- Stiffens the lower edge of a removable plastic cover panel on a rover, and is what the panel is held down by.
- Panel: flat ASA sheet, 3 mm thick, 690 wide at its lower edge. No fixing may show outside.
- Datum: the panel's outer face and the middle of its lower edge.
- A fixed metal lip stands square to the panel behind it. Its underside is 12 mm up from the lower edge, and it ends 6.5 mm behind the outer face.
- The lip has M4 threads 120 mm either side of the middle, 13 mm behind the outer face, reached from below.
- Once unscrewed, the panel slides down and off.
- Load: the panel's own weight, about 0.5 kg, and passing hands.
- Sun: 40 K above assembly temperature. 10 a year.

What's wanted is a flange behind the sheet that tucks under the lip. A 15 × 15 × 2 aluminium angle has it ready made: one leg lies on the panel, the other points inward, from 10 to 12 mm up, and meets the lip's underside. Nothing hooks over the lip, so the panel is free to slide down.

I fix it with 1 mm acrylic foam tape, which leaves the outside clean. Over the angle's 380 mm, ASA outgrows aluminium by about 1.1 mm at 40 K. That shears the tape by 0.55 mm at each end, which foam of that thickness can follow; a hard glue would bow the panel.

Panel and tape take 4 mm, so the holes lie 9 mm from the angle's back to meet threads 13 mm deep. They are 5.5 mm for M4, with room for the tape's placing. The bar runs 70 mm past each screw.

The part in OpenSCAD (millimetres):

```openscad
// Side stiffener. x points inward from the panel, y up along it, and z along its lower edge.
//
// The origin is the angle's outer corner at mid-length: 4 mm behind the panel's outer face and 10 mm up from its lower edge.

$fn = 96;

CLEARANCE_5 = 5.5;
PANEL_T = 3;
SMALL_ANGLE = 15;
ANGLE_T = 2;
SIDE_ANGLE_L = 380;
TAPE_T = 1;  // foam tape between panel and stiffener takes up their unlike growth
STIFFENER_DEPTH = PANEL_T + TAPE_T;
SILL_SCREW = [120, 13];
SIDES = [1, -1];
eps = 0.01;

module angle_bar(leg, length) {
    linear_extrude(length, center = true)
        polygon([[0, 0], [leg, 0], [leg, ANGLE_T], [ANGLE_T, ANGLE_T], [ANGLE_T, leg], [0, leg]]);
}

module side_angle_holes() {
    for (s = SIDES)
        translate([SILL_SCREW[1] - STIFFENER_DEPTH, -eps, s * SILL_SCREW[0]])
            rotate([-90, 0, 0])
                cylinder(d = CLEARANCE_5, h = ANGLE_T + 2 * eps);
}

module side_stiffener() {
    difference() {
        angle_bar(SMALL_ANGLE, SIDE_ANGLE_L);
        side_angle_holes();
    }
}

side_stiffener();
```
